- Holds motor and front shaft bearing behind the gear of a robot's shoulder drive, and carries the motor's rear cover, on which the brake sits.
- Datum: the gear ring's rear face; distances run rearward.
- Gear ring: 110 mm across. Twelve M5 screws on a 100 mm circle, from 15 degrees, stand 8 mm out of it; they also clamp it against 320 N m.
- A flexing cup, 81 mm across, ends level with the datum and must run free.
- Bearing: 47 mm outside, from 3 to 10 mm, with a wave washer 1 mm high ahead of it.
- Stator: 85 mm core from 11 to 34 mm; windings 64 mm inside and 81.4 mm across reach to 5 and 40 mm. It is bonded, must give off its heat, and has a lead outlet 5 mm wide at 180 degrees, 46 mm from the axis, from 37.5 mm rearward.
- Cover: meets this part at 42.5 mm, with an 85 mm spigot and six M3 on a 91 mm circle, from 30 degrees, which reach 5 mm into this part.
- Everything passes through a 118 mm bore.
- 600 a year.

Bearing and stator must share an axis to keep the motor's air gap even, so one turned piece holds both. 6061-T6 machines well and leads the stator's heat outward.

In front, a 2 mm lip centres the gear ring. The flange behind it is 114 mm across, which passes the 118 mm bore, and 14 mm deep for blind M5 threads of 9.5 mm. Each screw resists 320 / 0.05 / 12 = 530 N by friction. A recess 1 mm deep clears the cup.

The stator sits in an 85.05 mm bore, with room for adhesive, against a narrow shoulder at 11 mm. Its front winding lies in a groove round the bearing's boss, which saves length. A 3 mm wall is left ahead of the groove, 1 mm from the winding.

The case is 97 mm outside, so its wall is 6 mm: enough for M3 threads with 1.5 mm each side. A 5.2 mm notch milled in the rear rim lets the leads out and clocks the stator by its outlet.

The model, in CadQuery:

```python
"""Motor housing 32. A notch in its rim clocks the stator by its lead outlet.

z = 0 is the gear ring's front face; the datum, its rear face, lies at z = -14, and rearward is -z.
"""

import math
import cadquery as cq

GLUE = 0.05
LEAD_IN, EDGE = 0.5, 0.3
PITCH = {3: 0.5, 5: 0.8}
WAVE_SPRING = 1

gear_d, gear_w, gear_pcd, gear_m, gear_n, gear_screw, gear_web, rim = 110, 14, 100, 5, 12, 25, 3, 14
cup_d = 81
motor_d, stack, winding, motor_wall = 85, 23, 6, 3
case_d, case_m, lead_d = 97, 3, 5
bearing_od, bearing_w = 47, 7
CASE_SCREW = 8  # length
OUTLET_PLAY = 0.2

rim_z = -gear_w - rim
front_bearing_z = -gear_w - 2 - WAVE_SPRING - bearing_w
motor_wall_z = -gear_w - 1 - motor_wall
stack_top = min(motor_wall_z - winding, front_bearing_z) - 1
stack_z = stack_top - stack
notch_top = stack_z - 1
shield_top = stack_z - winding - 1
case_z = shield_top - motor_wall / 2
brake_top = case_z - motor_wall
case_pcd = (motor_d + case_d) / 2


def tapped(m, grip):
    """A blind thread for a screw that goes in by grip, from the origin down."""
    thread = math.ceil(2 * (grip + 1.5 * PITCH[m])) / 2
    d, depth = m - PITCH[m], thread + math.ceil(3.2 * PITCH[m]) / 2
    return (
        cq.Workplane("XZ")
        .polyline([(0, 0), (m / 2, 0), (m / 2, -thread), (d / 2, -thread), (d / 2, -depth), (0, -depth - 0.3 * d)])
        .close()
        .revolve(360, (0, 0, 0), (0, 1, 0))
        .val()
    )


face, lip, rim_r = -gear_w, -gear_w + 2, gear_d / 2 + 2
seat, pocket, boss_z = front_bearing_z + bearing_w + WAVE_SPRING, motor_d / 2 - 0.8, front_bearing_z + 0.5
motor_r, case_r, gear_r, bearing_r = (motor_d + GLUE) / 2, case_d / 2, gear_d / 2, bearing_od / 2
winding_r = bearing_r + 3  # bore of the groove round the front bearing in which the end winding lies

housing = (
    cq.Workplane("XZ")
    .polyline([
        (motor_r, case_z + EDGE), (motor_r + EDGE, case_z),
        (case_r - EDGE, case_z), (case_r, case_z + EDGE),
        (case_r, rim_z),
        (rim_r - EDGE, rim_z), (rim_r, rim_z + EDGE),
        (rim_r, lip - EDGE), (rim_r - EDGE, lip),
        (gear_r + LEAD_IN, lip), (gear_r, lip - LEAD_IN),
        (gear_r, face), (cup_d / 2 + 1.5, face),
        (cup_d / 2 + 1.5, face - 1), (bearing_r - 1.5, face - 1),
        (bearing_r - 1.5, seat), (bearing_r, seat),
        (bearing_r, boss_z + EDGE), (bearing_r + EDGE, boss_z),
        (winding_r, boss_z), (winding_r, motor_wall_z),
        (pocket, motor_wall_z), (pocket, stack_top),
        (motor_r, stack_top),
    ])
    .close()
    .revolve(360, (0, 0, 0), (0, 1, 0))
)

# The way of the stator's lead outlet through the rim: width, and the radii of its ends' centres
width, start, end = lead_d + OUTLET_PLAY, motor_d / 2 - 2, case_d / 2 + 2
notch = (
    cq.Workplane("XY", origin=(0, 0, notch_top))
    .center(-(start + end) / 2, 0)
    .slot2D(end - start + width, width)
    .extrude(brake_top - notch_top)
)

gear_hole = tapped(gear_m, gear_screw - gear_web - gear_w)
gear_holes = (
    cq.Workplane("XY", origin=(0, 0, face))
    .polarArray(gear_pcd / 2, 180 / gear_n, 360, gear_n)
    .eachpoint(lambda loc: gear_hole.moved(loc), useLocalCoordinates=True)
)

# Six in this size, of which every second one takes a standoff for the drive's board.
case_hole = tapped(case_m, CASE_SCREW - motor_wall)
case_holes = (
    cq.Workplane(cq.Plane(origin=(0, 0, case_z), xDir=(1, 0, 0), normal=(0, 0, -1)))
    .polarArray(case_pcd / 2, 30, 360, 6)
    .eachpoint(lambda loc: case_hole.moved(loc), useLocalCoordinates=True)
)

result = housing.cut(notch).cut(gear_holes).cut(case_holes)
```
